We need the front sheet of a 210 mm square red lamp. It has to hide the groove pattern of a light guide 0.5 mm behind it, which may stand up to 0.2 mm nearer.

It rests on two foam tapes, both 0.5 mm thick: one 9 mm wide along the outer edge, one 2 mm wide round a camera opening. The opening is central, 122 mm across flats, with 18 mm corner chamfers and 3.5 mm radii. Between the tapes the sheet is free, and at the corners of the lamp its farthest point is 25 mm from any tape. People wipe it with deionised water and press with up to 10 N; it must not touch the guide. Up to 3 mm of thickness is available in front of the tapes. It hangs face down over wafers, so no screws. 200 a year.

Opal acrylic sheet spreads the light through its whole thickness, has a smooth face to wipe and bonds well to foam tape. Deionised water doesn't harm it; alcohol would craze the cut edges.

The wipe sets the thickness. Taken as a round plate of 25 mm radius, resting on its edge, 1.5 mm sheet gives about 0.3 mm under 10 N. That leaves 0.2 mm to the guide, or nothing if the guide stands high, so a press test has to settle it. A 1 mm sheet is 3.4 times softer, would give about 1 mm and would touch. Thicker sheet would add weight to the tapes; this one weighs 53 g.

The outline is the lamp's full 210 mm square, so the outer tape is covered to its edge. The opening repeats the camera's octagon. There are no other holes or steps.

The sheet is laser-cut with its protective film on, which keeps the face clean until assembly.

CAD program (build123d, mm):

```python
"""Diffuser."""

from build123d import *

SIDE = 210
CORNER_R = 0.5  # deburred corners
OPENING, OPENING_CHAMFER = 122, 18  # the camera's window, through every layer
OPENING_R = 3.5  # at the window's corners
DIFFUSER_T = 1.5


def window(grow=0):
    with BuildSketch() as outline:
        Rectangle(OPENING, OPENING)
        chamfer(outline.vertices(), OPENING_CHAMFER)
        fillet(outline.vertices(), OPENING_R)
        if grow:
            offset(amount=grow)
    return outline.sketch


with BuildPart() as diffuser:
    with BuildSketch():
        RectangleRounded(SIDE, SIDE, CORNER_R)
        add(window(), mode=Mode.SUBTRACT)
    extrude(amount=DIFFUSER_T)

result = diffuser.part
```
